The hull's main opening needs a cover that a gloved operator can open without tools. It also carries the radio.

Measure from the opening's centre, y toward the stern. The opening is 366 x 432 mm. The deck has M5 threads at (±190, 0), (±190, ±190) and (±100, ±225), and a soft foam gasket lies on it, pushing up with about 1.5 kN in all. Ahead, the turret's ring stands 236 mm away, and 16 mm above the deck a flange reaches 5 mm beyond it. Behind, the aerials' feet begin at 239 mm. The hull is 410 mm wide.

The radio's box, 112 x 84 mm, sits on top at (0, 168). It has M4 threads in its underside at ±49 and ±35 from its own middle, and two 6 mm cables enter it from the hull there.

Rain, a water jet and boots are to be expected. We build 12 robots a year.

The cover must stay light enough for one hand, yet press the foam between screws up to 200 mm apart. I take 3 mm 5052-H32 sheet, laser-cut flat and painted. A rim folded down would stiffen it, but there is hardly room for one: the plate is 468 mm long, with 2 mm to the turret's ring and 5 mm to the aerials' feet. The turret's flange overhangs its front edge by 3 mm, so it slides back a little before it lifts.

At 404 x 468 mm it overlaps the opening by 19 mm at the sides and 18 mm at the ends, for the gasket. The ten holes are 5.5 mm, so that wing screws drop in even if the welded deck's threads are a little out of place.

For the radio there are four 4.5 mm holes, screwed from below so that no head is exposed, and one 24 mm hole in their middle. A grommet in it passes both cables under the box, where the jet can't reach.

The part in CadQuery (millimetres):

```python
"""Deck cover."""

import cadquery as cq

COVER_Y = 358
COVER = (404, 468)
COVER_T = 3
COVER_SCREWS = [(x, y) for x in (-190, 190) for y in (-190, 0, 190)] + [(x, y) for x in (-100, 100) for y in (-225, 225)]
RADIO_AT = (0, 526)
RADIO_SCREWS = [(x, y) for x in (-49, 49) for y in (-35, 35)]
CLEAR = {2.5: 2.9, 3: 3.4, 4: 4.5, 5: 5.5, 6: 6.6, 8: 9, 10: 11}  # ISO 273


def moved(points, by):
    return [(x + by[0], y + by[1]) for x, y in points]


def rel(point, origin):
    return (point[0] - origin[0], point[1] - origin[1])


result = (
    cq.Workplane("XY")
    .box(*COVER, COVER_T, centered=(True, True, False))
    .edges("|Z")
    .fillet(6)
    .faces(">Z")
    .workplane(origin=(0, 0, 0))
    .pushPoints(COVER_SCREWS)
    .hole(CLEAR[5])
    .pushPoints(moved(RADIO_SCREWS, rel(RADIO_AT, (0, COVER_Y))))
    .hole(CLEAR[4])
    .pushPoints([rel(RADIO_AT, (0, COVER_Y))])
    .hole(24)  # cable way
)
```
